In a robot arm's elbow, a hollow shaft links the motor's rotor to the reducer's input and carries brake and encoder behind it. From the end face of the reducer's input, which has a 54 mm rim and six M4 threads 4.5 mm deep on a 45 mm circle, the rotor's 62 mm bore lies from 3 to 26 mm and a bearing of 30 mm bore from 33 to 40. The brake's floating disc follows from 45 to 56, in a bore of 30 mm with flats 28 mm apart, and an encoder ring of 28 mm bore from 62.5 to 67.5. A 24 mm cable tube turns slowly inside. Motor torque peaks near 6.6 N m, the brake gives 3.2 N m, and the disc knocks at every start. Sixty are needed a year.

The torque is small: 6.6 N m at the screw circle is 293 N over six M4. What matters is running true and standing up to the brake disc's knocks, so I turn the shaft from heat-treated 42CrMo4.

A short skirt centres it on the reducer's 54 mm rim. The hub for the rotor is solid, with the screw heads sunk in it over 8 mm of metal. An M4 x 12 then enters 4 mm into threads 4.5 mm deep, and can't bottom.

Behind the hub the shaft narrows to a tube with a 25 mm bore, which leaves 0.5 mm round the cable tube. The bearing seat is ground 0.012 mm over 30, for a light press fit.

Two flats 27.8 mm apart drive the disc and give it about 0.2 mm to float. The wall there is only 1.4 mm, which is another reason for strong steel. The end steps down for the encoder ring.

CAD program (OpenSCAD, mm):

```openscad
// Motor shaft 32. z runs from the housing's mouth toward the brake; the end face of the reducer's input is at z = 60.5.

$fn = 192;
eps = 0.01;

BOND = 0.06;
OUTPUT_PROUD = 4;
BACK_WALL = 10;
BRAKE_H = 17;
ENCODER_H = 6;
HUB_PLAY = 0.2;  // across the motor shaft's flats, along which the brake's disc floats
BEARING_PROUD = 1;
BEARING_PRESS = 0.012;  // on the diameter of its seat on the motor shaft: the middle of m5
INPUT_THREAD = 4.5;
WEB_Z = BRAKE_H + 1 + ENCODER_H;

gear_depth = 32.5;
gear_out_z = 25;
gear_in_d = 54;
gear_in_end = 39.5;
gear_in_pcd = 45;
gear_in_m = 4;

motor_stack = 25;
motor_ends = 6;
motor_clear = 2;
motor_bore = 62;

tail_journal = 30;
tail_flats = 28;
tail_bore = 25;

in_screw = 12;

// levels above the housing's mouth
seat = gear_out_z - OUTPUT_PROUD;
web = in_screw + 0.5 - INPUT_THREAD;  // of the motor shaft, under the heads of its screws
stack_z = seat + gear_depth + motor_clear + motor_ends;
stack_end = stack_z + motor_stack;
bearing_z = stack_end + motor_ends + 2;
race_z = bearing_z - BEARING_PROUD;
back = bearing_z + BACK_WALL;
plate_z = back + WEB_Z;
face = seat + gear_in_end;

CLEAR = 4.5;  // ISO 273

module motor_shaft_section() {
    pilot = gear_in_d / 2;
    hub = (motor_bore - BOND) / 2;
    journal = tail_journal / 2;
    bore = tail_bore / 2;
    race = journal + BEARING_PRESS / 2;
    tip = (tail_flats - BOND) / 2;
    shoulder = plate_z - ENCODER_H + 0.5;
    end = plate_z - 0.5;

    polygon([
        [pilot + 0.5, face - 3],
        [hub + 2.5, face - 3],
        [hub + 2.5, stack_z + 2],
        [hub, stack_z + 2],
        [hub, stack_end - 0.5],
        [hub - 0.5, stack_end],
        [journal + 1.5, stack_end],
        [journal + 1.5, race_z],
        [race, race_z],
        [race, back],
        [journal - BOND / 2, back + 0.3],
        [journal - BOND / 2, shoulder],
        [tip, shoulder],
        [tip, end - 0.3],
        [tip - 0.3, end],
        [bore, end],
        [bore, face],
        [pilot, face],
        [pilot, face - 2.5]
    ]);
}

module screw_hole() {
    translate([0, 0, face - eps])
        cylinder(d = CLEAR, h = stack_end - face + 2 * eps);
    translate([0, 0, face + web])
        cylinder(d = 2 * gear_in_m, h = stack_end - face - web + eps);
}

difference() {
    rotate_extrude() motor_shaft_section();

    for (k = [0:5])
        rotate([0, 0, 60 * k])
            translate([gear_in_pcd / 2, 0, 0])
                screw_hole();

    // flats for the brake's hub
    for (angle = [0, 180])
        rotate([0, 0, angle])
            translate([-20, (tail_flats - HUB_PLAY) / 2, back + 0.5])
                cube([40, 20 - (tail_flats - HUB_PLAY) / 2, plate_z - back - 0.5]);
}
```
